Main body of a pneumatic two-jaw gripper; 500 a year. Datum: cylinder joint z = 0, plunger axis x = y = 0, front -y.

- Cylinder: seat 31 mm, O-ring 27.5 x 2; M5 screws on 22 x 37, reaching z = 8; 3 mm dowel at y = 20.5. Piston rises to z = -7; air enters at z = -8. Pressure 7 bar.
- Plunger: rod 13.97 mm, racks 12.97 mm, from z = 17 at the top of the stroke; seal 13.8 x 2.4.
- Pinions: 26 x 12 mm, at x = ±17, z = 26.5. Axles enter from the front: journal 9.97, head 26.46, tip at y = 12; M5 x 16 behind. Load 373 N each.
- Jaws, along x: blocks 31.2 x 14.2 at z = 48, posts 15 wide, rack tips z = 37.5. Rods bow 0.13 mm.
- End plates at x = ±41: pilots 31.9 x 14.9 at z = 48; M4 at y = ±14, z = 17 and 34.
- Cover 25 x 48 x 2, flush at z = 60; M2.5 on 18 x 40.
- Label 36.9 x 13.9.
- Mounting faces y = ±26: M6 at x = ±20, z = 5; behind, also z = 36.

One block holds the gear centres, the rod bore and the jaw channel, so they cannot shift against each other. It is milled from 7075 bar, with flange and spigot turned, and hard anodised because the plunger runs directly in it.

A 6.5 mm spigot closes the cylinder and stops 0.5 mm short of the piston. The bore steps from 14 to 13 mm, guiding both the rod and the backs of the racks.

The pinion pockets are 26.5 mm bores from the front, so 26 mm pinions pass straight in. Their floors lie 6.25 mm behind centre, with 10 mm axle seats beyond.

The cross-shaped channel is 32 x 15 mm with a 15.8 mm slot. Its 0.4 mm gaps exceed the rods' bow, so the lips touch the jaws only in a crash. The 52 mm flange flats carry the low M6 threads; a raised pad behind brings the upper pair level with them.

The model, in CadQuery:

```python
"""Housing."""

import math
import cadquery as cq


class Thread:
    def __init__(self, d, pitch, core, mouth, clear=None, counterbore=None):
        self.d, self.pitch, self.core, self.mouth = d, pitch, core, mouth
        self.clear, self.counterbore = clear, counterbore


class Seal:
    def __init__(self, bore, cord, groove_d, groove_w):
        self.bore, self.cord, self.groove_d, self.groove_w = bore, cord, groove_d, groove_w


M2_5 = Thread(2.5, 0.45, 2.05, 2.9, 2.9)
M4 = Thread(4, 0.7, 3.3, 4.5, 4.5, 8)
M5 = Thread(5, 0.8, 4.2, 6, 5.5, 9.5)
M6 = Thread(6, 1, 5, 6.6)
DRILL_POINT = 140
DRILL_PAST = 2.5  # pitches of drilled hole under a blind thread
REAMER_ROOM = 1  # drilled hole under a blind reamed one
EDGE = 0.5  # chamfer of outer edges and lead-ins
FINE_EDGE = 0.3
LEAD_ANGLE = 30  # of the cone between the rod bore and the rack bore, to their axis
FIT = 0.04  # clearance of spigot, axle heads and guide rods, taken off the shaft
ROD_BORE, RACK_BORE = 14, 13  # the plunger runs in both, so the piston never touches the cylinder
MODULE = 1
TEETH = 24
PITCH_R = MODULE * TEETH / 2
ADDENDUM = MODULE
PINION_W = 12
PINION_END_PLAY = 0.5
PINION_BUSH_ID = 10
ROD_SEAL = Seal(13.8, 2.4, 18.2, 3.2)  # JIS B 2401 P14
SPIGOT_SEAL = Seal(27.5, 2, 28, 2.7)  # S28
DOWEL_D = 3
DOWEL_Y = 20.5
DOWEL_HOLE = 6
DOWEL_PRESS = 0.02
SPIGOT_SEAT_D = 31
CYL_SCREWS = (22, 37)
FLANGE_D, FLANGE_W, FLANGE_H = 72, 52, 12
BODY_L, BODY_W, BODY_H = 82, 48, 48
TOP = FLANGE_H + BODY_H
FACET_X, FACET_Y = 1.5, 4
SPIGOT_D, SPIGOT_H = SPIGOT_SEAT_D - FIT, 6.5
SPIGOT_GROOVE_Z = -5.1  # lower flank
ROD_GROOVE_Z = -3  # lower flank
ROD_BORE_TOP = 20
CYL_SCREW_THREAD = 9.5
PINION_X, PINION_Z = 17, FLANGE_H + 14.5
PINION_BORE = 26.5
POCKET_FLOOR_Y = (PINION_W + PINION_END_PLAY) / 2
AXLE_SEAT_Y = 12
AXLE_SCREW_SINK = 5.5
GUIDE_Z = TOP - 12
CHANNEL_W, CHANNEL_H = 32, 15
SLIDE_GAP = 0.4  # a side: the rods bow 0.13 at the block under the longest finger, and the housing backs them only in a crash
SLOT_FLOOR_Z = PINION_Z + PITCH_R - ADDENDUM - 0.5
MOUNT_PITCH, MOUNT_Z = 40, 5  # M6
MOUNT_THREAD = 12
PAD_Z, PAD_H = 36, 8  # mounting pad on the back, level with the flange
LABEL_L, LABEL_H, LABEL_Z, LABEL_SINK = 37.5, 14.5, TOP - 12, 0.5
COVER_L = 25
COVER_T = 2
COVER_GAP = 0.15
COVER_SCREWS = (18, 40)
COVER_THREAD = 7
PLATE_SCREW_Y, PLATE_SCREW_Z = 14, (5, 22)
PLATE_THREAD = 8.5
POST_W = 15
SLOT_W = POST_W + 2 * SLIDE_GAP


def tan(degrees):
    return math.tan(math.radians(degrees))


def corners(spacing):
    """The four places of a rectangular hole pattern."""
    return [(sx * spacing[0] / 2, sy * spacing[1] / 2) for sx, sy in ((-1, -1), (1, -1), (1, 1), (-1, 1))]


def drilled_depth(thread, depth):
    return round(depth + DRILL_PAST * thread.pitch, 1)


def pin_drill(d):
    return round(d - 0.2, 1)


def point_length(d):
    return d / 2 / tan(DRILL_POINT / 2)


def turned(outline):
    """A body of revolution about z, from its (radius, z) outline."""
    return cq.Workplane("XZ").polyline(outline).close().revolve(360, (0, 0, 0), (0, 1, 0))


def mouth(d, lead):
    """Start of a hole's outline: a 45 degree lead-in on z = 0."""
    return [(0, 0), (d / 2 + lead, 0), (d / 2, -lead)]


def tapped_hole(thread, depth):
    """A blind tapped hole, downward from z = 0."""
    floor = drilled_depth(thread, depth)
    return turned(mouth(thread.d, (thread.mouth - thread.d) / 2)
                  + [(thread.d / 2, -depth), (thread.core / 2, -depth), (thread.core / 2, -floor),
                     (0, -floor - point_length(thread.core))])


def seat(d, depth, lead):
    """A flat-bottomed bore with a lead-in, downward from z = 0."""
    return turned(mouth(d, lead) + [(d / 2, -depth), (0, -depth)])


def pin_hole(d, depth):
    """A reamed blind hole over the point of its drill, downward from z = 0."""
    core, floor = pin_drill(d), depth + REAMER_ROOM
    return turned(mouth(d, FINE_EDGE) + [(d / 2, -depth), (core / 2, -depth), (core / 2, -floor), (0, -floor - point_length(core))])


def placed(tool, workplane, points):
    """Copies of a tool at points of a workplane."""
    return workplane.pushPoints(points).eachpoint(lambda place: tool.val().moved(place), True)


def body_outline(front, back):
    """The housing from above, counter-clockwise, between y = -front and y = back."""
    x, y = BODY_L / 2, BODY_W / 2 - FACET_Y
    x_front, x_back = (x - (side - y) * FACET_X / FACET_Y for side in (front, back))
    return [(-x_front, -front), (x_front, -front), (x, -y), (x, y), (x_back, back), (-x_back, back), (-x, y), (-x, -y)]


front = cq.Workplane("XZ", origin=(0, -BODY_W / 2, 0))
back = cq.Workplane(cq.Plane((0, BODY_W / 2, 0), (-1, 0, 0), (0, 1, 0)))
bottom = cq.Workplane(cq.Plane((0, 0, 0), (-1, 0, 0), (0, 0, -1)))
proud = (FLANGE_W - BODY_W) / 2
spigot_r, rod_r, rack_r = SPIGOT_D / 2, ROD_BORE / 2, RACK_BORE / 2

# flange with two mounting flats
flat_x, flat_y = math.sqrt(FLANGE_D ** 2 - FLANGE_W ** 2) / 2, FLANGE_W / 2
flange = (
    cq.Workplane("XY")
    .moveTo(-flat_x, -flat_y)
    .lineTo(flat_x, -flat_y)
    .threePointArc((FLANGE_D / 2, 0), (flat_x, flat_y))
    .lineTo(-flat_x, flat_y)
    .threePointArc((-FLANGE_D / 2, 0), (-flat_x, -flat_y))
    .close()
    .extrude(FLANGE_H)
    .faces(">Z").edges("%LINE").chamfer(EDGE)
    .faces("<Z").edges().chamfer(EDGE)
)
# body
body = (
    cq.Workplane("XY", origin=(0, 0, FLANGE_H))
    .polyline(body_outline(BODY_W / 2, BODY_W / 2)).close()
    .extrude(BODY_H)
    .faces(">Z").edges().chamfer(EDGE)
    .faces("<Z").edges().filter(lambda edge: abs(edge.Center().x) > BODY_L / 2 - FACET_X).chamfer(EDGE)
)
# mounting pad on the back
pad = (
    cq.Workplane("XY", origin=(0, 0, PAD_Z - PAD_H / 2))
    .polyline(body_outline(BODY_W / 2, FLANGE_W / 2)).close()
    .extrude(PAD_H)
)
# spigot that closes the cylinder, with its O-ring groove
low, high = SPIGOT_GROOVE_Z, SPIGOT_GROOVE_Z + SPIGOT_SEAL.groove_w
spigot = turned([(0, 0), (0, -SPIGOT_H), (spigot_r - FINE_EDGE, -SPIGOT_H), (spigot_r, FINE_EDGE - SPIGOT_H), (spigot_r, low),
                 (SPIGOT_SEAL.groove_d / 2, low), (SPIGOT_SEAL.groove_d / 2, high), (spigot_r, high), (spigot_r, 0)])
housing = flange.union(body).union(pad).union(spigot)

# rod bore with the groove of the rod seal, stepped down to guide the racks
low, high = ROD_GROOVE_Z, ROD_GROOVE_Z + ROD_SEAL.groove_w
housing = housing.cut(
    turned([(0, -SPIGOT_H), (rod_r + EDGE, -SPIGOT_H), (rod_r, EDGE - SPIGOT_H), (rod_r, low), (ROD_SEAL.groove_d / 2, low),
            (ROD_SEAL.groove_d / 2, high), (rod_r, high), (rod_r, ROD_BORE_TOP),
            (rack_r, ROD_BORE_TOP + (rod_r - rack_r) / tan(LEAD_ANGLE)), (rack_r, GUIDE_Z), (0, GUIDE_Z)]))

# jaw channel: a slot for posts and racks, widened for the slide blocks
slot = cq.Workplane("XY", origin=(0, 0, SLOT_FLOOR_Z)).box(BODY_L, SLOT_W, TOP - SLOT_FLOOR_Z, centered=(True, True, False))
channel = cq.Workplane("XY", origin=(0, 0, GUIDE_Z)).box(BODY_L, CHANNEL_W, CHANNEL_H)
housing = housing.cut(slot.union(channel))

# bed of the dust cover
bed = cq.Workplane("XY", origin=(0, 0, TOP - COVER_T))
housing = housing.cut(bed.box(COVER_L + 2 * COVER_GAP, BODY_W, COVER_T, centered=(True, True, False)))
housing = housing.cut(placed(tapped_hole(M2_5, COVER_THREAD), bed, corners(COVER_SCREWS)))

# pinion pockets; behind them the axle seats and screws
pinions = [(-PINION_X, PINION_Z), (PINION_X, PINION_Z)]
pocket_floor = cq.Workplane("XZ", origin=(0, POCKET_FLOOR_Y, 0))
housing = (
    housing
    .cut(placed(seat(PINION_BORE, BODY_W / 2 + POCKET_FLOOR_Y, FINE_EDGE), front, pinions))
    .cut(placed(seat(PINION_BUSH_ID, AXLE_SEAT_Y - POCKET_FLOOR_Y, FINE_EDGE), pocket_floor, pinions))
    .copyWorkplane(back)
    .pushPoints(pinions)
    .cboreHole(M5.clear, M5.counterbore, AXLE_SCREW_SINK, depth=BODY_W / 2 - AXLE_SEAT_Y)
)

# label recess
housing = housing.cut(front.center(0, LABEL_Z).slot2D(LABEL_L, LABEL_H).extrude(-LABEL_SINK))

# mounting threads: two in front; four behind
mount_thread = tapped_hole(M6, MOUNT_THREAD)
for face, z in ((front, MOUNT_Z), (back, MOUNT_Z), (back, PAD_Z)):
    housing = housing.cut(placed(mount_thread, face, [(x, z, proud) for x in (-MOUNT_PITCH / 2, MOUNT_PITCH / 2)]))

# threads of the end plate screws
plate_threads = placed(tapped_hole(M4, PLATE_THREAD), cq.Workplane("YZ", origin=(BODY_L / 2, 0, FLANGE_H)),
                       [(y, z) for y in (-PLATE_SCREW_Y, PLATE_SCREW_Y) for z in PLATE_SCREW_Z])
housing = housing.cut(plate_threads).cut(plate_threads.rotate((0, 0, 0), (0, 0, 1), 180))

# threads of the cylinder screws
housing = housing.cut(placed(tapped_hole(M5, CYL_SCREW_THREAD), bottom, corners(CYL_SCREWS)))

# hole of the dowel
housing = housing.cut(placed(pin_hole(DOWEL_D - DOWEL_PRESS, DOWEL_HOLE), bottom, [(0, DOWEL_Y)]))

result = housing
```
